- This feeler tells a window cleaning robot that one corner has passed the bare edge of a pane. When the robot backs up, it must ride onto the glass again unaided.
- z is measured from the glass into the robot.
- It slides in a turning acetal spindle: mouth 11.4 across from z 1 to 6.9, then a spring room of 8.4 up to 13.5, then a bore of 4.2 up to 24.
- Spring: 6.4 outside, 5.6 inside, seated at z 13.5, giving 1.2 N with the tip on the glass.
- It drops 3 mm past the edge. A 3.2 mm retaining clip, 0.6 thick, then lands on the spindle's end at z 24. Total stroke is 4.5.
- A light gate's arms span z 30 to 36.5, with a 6 mm slot. The far end must be in it on the glass and out of it when dropped.
- Wet, gritty glass; 125 rpm.
- 120,000 a year.

Getting back onto the glass sets the shape. The tip is a cone that reaches 3 mm below the glass when dropped, and its widest part, 11 mm, then lies 0.3 above the glass. So the pane's edge always meets a slope, of about 34°, and lifts the plunger. The head's rear part stays inside the spindle's mouth, which supports it against the side push.

Behind the head, at z 2.4, the spring bears. After 4.5 mm of stroke this face meets the step in the spindle. The 4 mm stem has 0.2 of play in its bore. It ends at z 30 when dropped, level with the gate's arms, and 3 mm inside them on the glass. A groove at z 24, 3.2 across, takes the clip.

Nylon slides well on the acetal spindle. The part is injection moulded, parted through its axis, so groove and cone need no slides. A 1.4 mm hole across the head thins its thickest section.

CAD program (build123d, mm):

```python
"""Edge plunger. The cone is as high as its drop, and the head stays in the spindle's mouth, so it rides back over the edge of a pane."""

from build123d import *

CUT = Mode.SUBTRACT
DRAFT = 1  # degrees, on moulded walls
NECK_Z = 24
CONE_D = 11
STEM_D = 4
STEM_TOP = 30
PLUNGE = 3
PLUNGER_BACK = 2.4


def discs(d, points=((0, 0),)):
    with BuildSketch() as flat:
        with Locations(*points):
            Circle(d / 2)
    return flat.sketch


def outline(corners, r=0, grow=0):
    """A polygon; a corner's third number is its own radius."""
    clockwise = sum((b[0] - a[0]) * (b[1] + a[1]) for a, b in zip(corners, corners[1:] + corners[:1])) > 0
    with BuildSketch() as flat:
        Polygon(*[c[:2] for c in corners[::-1 if clockwise else 1]], align=None)
        for corner in corners:
            if radius := corner[2] if len(corner) > 2 else r:
                fillet(flat.vertices().sort_by_distance((*corner[:2], 0))[0], radius)
        if grow:
            offset(amount=grow)
    return flat.sketch


def bar(sketch, z0, z1, draft=DRAFT, plane=Plane.XY):
    """The sketch extruded from z0 to z1, narrowing on the way by its draft."""
    with BuildPart() as solid:
        extrude(sketch, amount=abs(z1 - z0), dir=(0, 0, 1), taper=draft)
        if z1 < z0:
            mirror(about=Plane.XY, mode=Mode.REPLACE)
    return plane.offset(z0) * solid.part


def pocket(sketch, z0, z1, draft=DRAFT, plane=Plane.XY):
    add(bar(sketch, z0, z1, draft, plane), mode=CUT)


def holes(d, points, z0, z1, plane=Plane.XY):
    pocket(discs(d, points), z0, z1, 0, plane)


def lathed(profile, place=Location()):
    """A profile of (radius, z) revolved about z."""
    with BuildPart() as solid:
        revolve(Plane.XZ * outline(profile), Axis.Z)
    return place * solid.part


stem, groove = STEM_D / 2, 1.6
with BuildPart() as plunger:
    add(lathed([(0, -PLUNGE), (0.6, -PLUNGE, 1.5), (CONE_D / 2, 0.3, 0.4), (CONE_D / 2, PLUNGER_BACK - 0.5), (CONE_D / 2 - 0.3, PLUNGER_BACK), (stem, PLUNGER_BACK), (stem, NECK_Z), (groove, NECK_Z), (groove, NECK_Z + 0.65), (stem, NECK_Z + 0.65), (stem, STEM_TOP - 0.5), (stem - 0.5, STEM_TOP), (0, STEM_TOP)]))
    holes(1.4, [(0, 1.1)], -CONE_D, CONE_D, Plane.XZ)  # cores the head out

result = plunger.part
```
